Two tension springs close a prosthetic hand. Their hooks pull on one pin that joins two finger levers.

- The levers lie 9 to 11 mm either side of the middle and have 4.1 mm holes.
- The hooks, of 1.7 mm wire, sit 5.5 mm either side of the middle. Each pulls with up to 92 N.
- The frame's cheeks stand 18 mm either side of the middle. The pin swings just beyond their edge, which stays 5.5 mm from the pin's centre. Pin and fastening must clear that edge, also when the pin is drawn out.
- The pin goes in from one side and must be removable, since springs are replaced.
- It works inside a glove, in sweat.
- One per hand, 150 a year.

Strength asks little here. Each hook pulls 4.5 mm from its lever's centre, so the bending is 92 × 4.5 = 414 N mm, or 68 MPa in a 3.96 mm pin. That diameter runs with 0.14 mm of play in the 4.1 mm holes, and 303 stainless is strong enough unhardened.

A 7 mm head, 1 mm thick, stops the pin on one side. On the other, a groove 3.2 mm in diameter and 0.65 mm wide takes a standard snap-on clip, so the pin comes out without damage. From head to groove is 22.05 mm, just over the levers' 22 mm. The clipped end stops 12.9 mm from the middle. Head and clip reach 3.5 mm from the pin's centre, so they clear the cheeks' edge by 2 mm, and the pin can be drawn out past it.

It is turned from bar against the tailstock, since it is slender, and the head is faced in a second set-up.

CAD program (CadQuery, mm):

```python
"""Spring pin. z runs from the head's outer face to the clipped end; the middle between the levers lies at z = 12."""

import cadquery as cq

EDGE = 0.3
PIN_D = 3.96
PIN_HEAD = (7, 1)
CLIP_END = [(3.2, 0.65), (PIN_D, 1.2)]  # groove for DIN 6799 3.2
FINGER_PITCH = 20
CORE_T = 2
CORE_FACE = (FINGER_PITCH + CORE_T) / 2

head_d, head_t = PIN_HEAD
pin = cq.Workplane("XY").circle(head_d / 2).extrude(head_t).edges("%CIRCLE").chamfer(EDGE)

for d, length in [(PIN_D, 2 * CORE_FACE + 0.05), *CLIP_END]:
    pin = pin.faces(">Z").workplane().circle(d / 2).extrude(length)

result = pin.faces(">Z").edges().chamfer(EDGE)
```
